At the end of each drone arm a housing has to carry the motor. The datum is where the motor's axis crosses the tube's; x points outwards and z towards the motor, in mm.

The arm is a 28 mm carbon tube that ends at x = -52; a loose half-shell closes round it from below. A 4 mm hole in the tube at x = -72, on the motor's side, fixes the motor's tilt. The motor sits at z = 16 on four M4 screws on a 35 mm circle, with a 26 mm pilot. Where the mount hangs upside down, a 9 mm spacer with the same pilot and screws lies between the two; it is hollow, and has two 3 mm drains in its side. The motor's three wires arrive through the tube and need a 9 mm hole at x = -35. A cover shuts the other side at z = -16, and a lamp 19 wide looks outwards at x = 29.5.

Thrust peaks at 110 N and torque at 4.5 N m. On some arms the cover is a landing leg that brings 120 N. Half of the mounts hang upside down in the rain. 6,000 a year.

One casting has to hold motor, tube, lamp and cover, and at 6,000 a year a die pays. A380 is cast as an open box, 58 mm across its round head and 32 mm high, with 2.4 mm walls and a 3 mm floor under the motor. The open side lets the core out and gives access to the wires.

Strength is not the limit. The landing load bends the saddle hardest where the tube ends, 52 mm from the motor's axis, with 120 x 0.052 = 6.2 N m. The half-shell isn't joined to the head, so a half ring of 33 mm outside and 28 mm inside carries this alone. Its section modulus is about 260 mm3, which makes 24 MPa, against a yield strength of about 160 MPa for A380. The walls are as thin as they are for mass.

The saddle grips the last 42 mm of the tube, with four tapped M3 bosses for the half-shell. A small peg in the saddle drops into the tube's hole and sets the tilt.

Four slots in each side let air through. Where the motor hangs below, rain runs through the 26 mm pilot hole into the spacer and leaves by its two drains, above the motor's bearing. Tapped posts inside take the cover's screws, and ribs stand behind the lamp's window. The casting is painted.

CAD program (CadQuery, mm):

```python
"""Motor mount."""

import math
import cadquery as cq


def sin(degrees):
    return math.sin(math.radians(degrees))


def cos(degrees):
    return math.cos(math.radians(degrees))


def tan(degrees):
    return math.tan(math.radians(degrees))


SIDES = (1, -1)
PITCH, PILOT_PITCHES, HOLE_LEAD = 0.5, 3, 0.6
SCREW_D, BOLT_CLEAR = 3, 4.5
TUBE_D = 28
PEDESTAL_Z = 0.5
CLAMP_R = 16.5
HEAD_R, HEAD_HALF, HEAD_WALL, HEAD_FLOOR, NECK_X, NECK_HALF, SADDLE_X = 29, 16, 2.4, 3, -50, 17, -94
MOUNT_SCREWS = [(x, y * 19) for x in (-85, -60) for y in SIDES]
MOUNT_BOSS = 9
CAP_CIRCLE, CAP_ANGLES = 24.3, (52, 128, 232, 308)
CAP_SCREWS = [(CAP_CIRCLE * cos(a), CAP_CIRCLE * sin(a)) for a in CAP_ANGLES]
MOTOR_BOLTS, MOTOR_PILOT = [(17.5 * cos(a), 17.5 * sin(a)) for a in (0, 90, 180, 270)], 26
VENTS_X, PHASE_X, PHASE_D = (-10, -3.3, 3.3, 10), -35, 9
LAMP_X = 29.5
LAMP_HALF = 9.5
LAMP_TOP = 11
KEY_X = -72


def outline(points, radius=0.0):
    sketch = cq.Sketch().polygon(points + points[:1])
    return sketch.vertices().fillet(radius) if radius else sketch


def oblong(x0, x1, y0, y1, radius=0.0):
    return outline([(x0, y0), (x1, y0), (x1, y1), (x0, y1)], radius)


def prism(sketch, start, end, draft=0.0):
    """The sketch, laid at height start, extruded to end; it narrows by draft degrees on the way."""
    body = cq.Workplane("XY").placeSketch(sketch).extrude(abs(end - start), taper=draft)
    if end < start:
        body = body.mirror("XY")
    return body.translate((0, 0, start))


def drill(points, d, start, end):
    """Upright cylinders at the points, to be cut out as holes."""
    return cq.Workplane("XY", origin=(0, 0, start)).pushPoints(points).circle(d / 2).extrude(end - start)


def head_plan(inset=0.0):
    """A round head that tapers to the neck, with a flat nose for the lamp."""
    r, neck, x = HEAD_R - inset, NECK_HALF - inset, NECK_X + inset
    nose = LAMP_HALF + 4.8 - inset
    rim = [(r * cos(a), r * sin(a)) for a in (110, 75)] + [(math.sqrt(r * r - nose * nose), nose)]
    low = [(px, -py) for px, py in rim]
    wire = (
        cq.Workplane("XY")
        .moveTo(x, -neck)
        .lineTo(*low[0])
        .threePointArc(low[1], low[2])
        .lineTo(LAMP_X - inset, -nose)
        .lineTo(LAMP_X - inset, nose)
        .lineTo(*rim[2])
        .threePointArc(rim[1], rim[0])
        .lineTo(x, neck)
        .close()
        .val()
    )
    return cq.Sketch().face(wire)


def mount_room():
    room = prism(head_plan(HEAD_WALL), -HEAD_HALF, HEAD_HALF - HEAD_FLOOR, 1)
    post = prism(oblong(CAP_CIRCLE - 3.8, 40, -3.8, 3.8, 3.6), HEAD_HALF, -HEAD_HALF, 1)
    for a in CAP_ANGLES:
        room = room.cut(post.rotate((0, 0, 0), (0, 0, 1), a))
    # ribs behind the lamp's board
    rib = prism(outline([(20.6, 8.3), (23.2, 8.3), (23.2, 11.4), (25, 11.4), (25, 20), (17, 20)]), HEAD_HALF, -8, 1)
    room = room.cut(rib).cut(rib.mirror("XZ"))
    # the wires' way from the tube
    wires = (
        cq.Workplane("YZ", origin=(NECK_X - 0.1, 0, 0))
        .circle(10.5)
        .extrude(4)
        .polyline([(-10.5, 0), (-11, -HEAD_HALF), (11, -HEAD_HALF), (10.5, 0)])
        .close()
        .extrude(4)
    )
    lamp = prism(oblong(LAMP_X - 5, LAMP_X + 2, -LAMP_HALF - 0.5, LAMP_HALF + 0.5), -HEAD_HALF, LAMP_TOP + 0.2, 0.8)
    return room.union(wires).union(lamp)


def mount_vents():
    return (
        cq.Workplane("XZ", origin=(0, -23.5, 0))
        .placeSketch(*[oblong(x - 1.2, x + 1.2, -7, 7, 1) for x in VENTS_X])
        .extrude(32 - 23.5, taper=-2)
    )


def saddle():
    """Half of the clamp that grips the tube's end, with its four bosses."""
    r = MOUNT_BOSS / 2
    half = (
        cq.Workplane("YZ", origin=(SADDLE_X - 1, 0, 0))
        .circle(CLAMP_R)
        .extrude(NECK_X - SADDLE_X + 3)
        .intersect(prism(oblong(SADDLE_X, NECK_X + 2, -30, 30), PEDESTAL_Z, 20, 1.5))
    )
    for x, y in MOUNT_SCREWS:
        y0, y1 = sorted((math.copysign(10, y), y + math.copysign(r, y)))
        half = half.union(prism(oblong(x - r, x + r, y0, y1, r - 0.2), PEDESTAL_Z, PEDESTAL_Z + 7.5, 1.5))
    tube = cq.Workplane("YZ", origin=(SADDLE_X - 2, 0, 0)).circle(TUBE_D / 2).extrude(NECK_X - SADDLE_X + 2)
    return half.cut(tube)


vents = mount_vents()
key = cq.Solid.makeCone(
    1.9, 1.9 - 1.9 * tan(3), 1.9, cq.Vector(KEY_X, 0, TUBE_D / 2 + 0.5), cq.Vector(0, 0, -1)
)

mount = (
    prism(head_plan(), PEDESTAL_Z, HEAD_HALF, 1)
    .union(prism(head_plan(), PEDESTAL_Z, -HEAD_HALF, 1))
    .union(saddle())
    .cut(mount_room())
    .cut(vents)
    .cut(vents.mirror("XZ"))
    .union(cq.Workplane(obj=key))  # sets the cant
)

top, under_floor = HEAD_HALF + HOLE_LEAD, HEAD_HALF - HEAD_FLOOR - HOLE_LEAD
mount = (
    mount.cut(drill(MOTOR_BOLTS, BOLT_CLEAR, top, under_floor))
    .cut(drill([(0, 0)], MOTOR_PILOT, top, under_floor))
    .cut(drill([(PHASE_X, 0)], PHASE_D, top, under_floor))
    .cut(drill(CAP_SCREWS, SCREW_D, -HEAD_HALF - HOLE_LEAD, -HEAD_HALF + 7))
    .cut(drill(CAP_SCREWS, SCREW_D - PITCH, -HEAD_HALF, -HEAD_HALF + 7 + PILOT_PITCHES * PITCH))
    .cut(drill(MOUNT_SCREWS, SCREW_D, PEDESTAL_Z - HOLE_LEAD, PEDESTAL_Z + 7.5 + HOLE_LEAD))
)

result = mount
```
